The lower strip of a mitred rim round a mirror's cover. The cover stands on this strip in the mirror's frame, and its foot must not slide forward.

Datum: the strip's lower edge at mid-length, and the cover's back.

- Frame opening: 175 mm wide, 10.5 mm deep.
- The frame has a groove below the strip: 3.5 mm deep, from the cover's back to 4.3 mm forward. It is 80 mm long at the floor and ends in 12.5 mm radius arcs, 97 mm at the mouth.
- To open, the cover's top tips 8 degrees forward; then the cover lifts out.
- With the frame upside down the cover drops 0.8 mm and must stay engaged.
- Forward force at the groove: 2 N. Cover weight: 1.4 N.
- Panel: 157.2 mm wide, 4 mm thick, flush at the back, lower edge 8.4 mm up.
- Side strips join at 45 degrees with the same profile.
- Make 200 a year.

A tongue in one piece with the strip fits the groove and needs no hardware. It is 3 mm high, so the cover rests on its lower edge, and 2.2 mm stays engaged upside down. It is 3 mm thick and starts 1 mm from the back. When the cover tips, the tongue's tip swings back 0.4 mm into that space.

The tongue is 80 mm long at the tip and widens to 86 mm at the root in 3 mm radii, inside the groove's arcs. The grain runs along the strip, so the tongue is loaded across it, but 2 N x 3 mm on an 80 x 3 mm section is only 0.05 MPa.

The strip is ash, 174 mm long, 12 mm wide and 10 mm thick, with sawn mitres. A 4 mm deep rebate, 8 mm from the edge, takes the panel with 0.4 mm to spare. The front edges are rounded.

The model, in OpenSCAD:

```openscad
// Cover bottom rim.

$fn = 96;

PLY = 4; // the panel's thickness, and the depth of its rebate
FRAME = [211, 292];
MEMBER = 18;
GAP = 0.5;
RIM = 12;
COVER_W = FRAME[0] - 2 * (MEMBER + GAP);
RIM_ROUND = 5;
FIELD_ROUND = 4;
RIM_T = 10;
PANEL_INSET = 8; // rebate for the cover's panel
// set in from the cover's back, so that it swings in the groove
TONGUE_L = 80;
TONGUE_H = 3;
TONGUE_T = 3;
TONGUE_Z = 1;

eps = 0.01;

module profile() {
    difference() {
        hull() {
            square([RIM, PLY]);
            translate([RIM_ROUND, RIM_T - RIM_ROUND])
                circle(r = RIM_ROUND);
            translate([RIM - FIELD_ROUND, RIM_T - FIELD_ROUND])
                circle(r = FIELD_ROUND);
        }
        translate([PANEL_INSET, -eps])
            square([RIM - PANEL_INSET + eps, PLY + eps]);
    }
}

// The member lies along x, with its outer edge on y = 0.
module member() {
    rotate([90, 0, 90])
        linear_extrude(COVER_W + 2 * eps, center = true)
            profile();
}

// mitred ends
module mitre() {
    translate([0, 0, -eps])
        linear_extrude(RIM_T + 2 * eps)
            polygon([
                [-COVER_W / 2 - eps, -eps],
                [COVER_W / 2 + eps, -eps],
                [COVER_W / 2 - RIM - eps, RIM + eps],
                [-COVER_W / 2 + RIM + eps, RIM + eps],
            ]);
}

// tongue with hollow ends
module tongue() {
    root = TONGUE_L / 2 + TONGUE_H;
    translate([0, 0, TONGUE_Z])
        linear_extrude(TONGUE_T)
            difference() {
                translate([-root, -TONGUE_H])
                    square([2 * root, TONGUE_H + eps]);
                for (x = [-root, root])
                    translate([x, -TONGUE_H])
                        circle(r = TONGUE_H);
            }
}

union() {
    intersection() {
        member();
        mitre();
    }
    tongue();
}
```
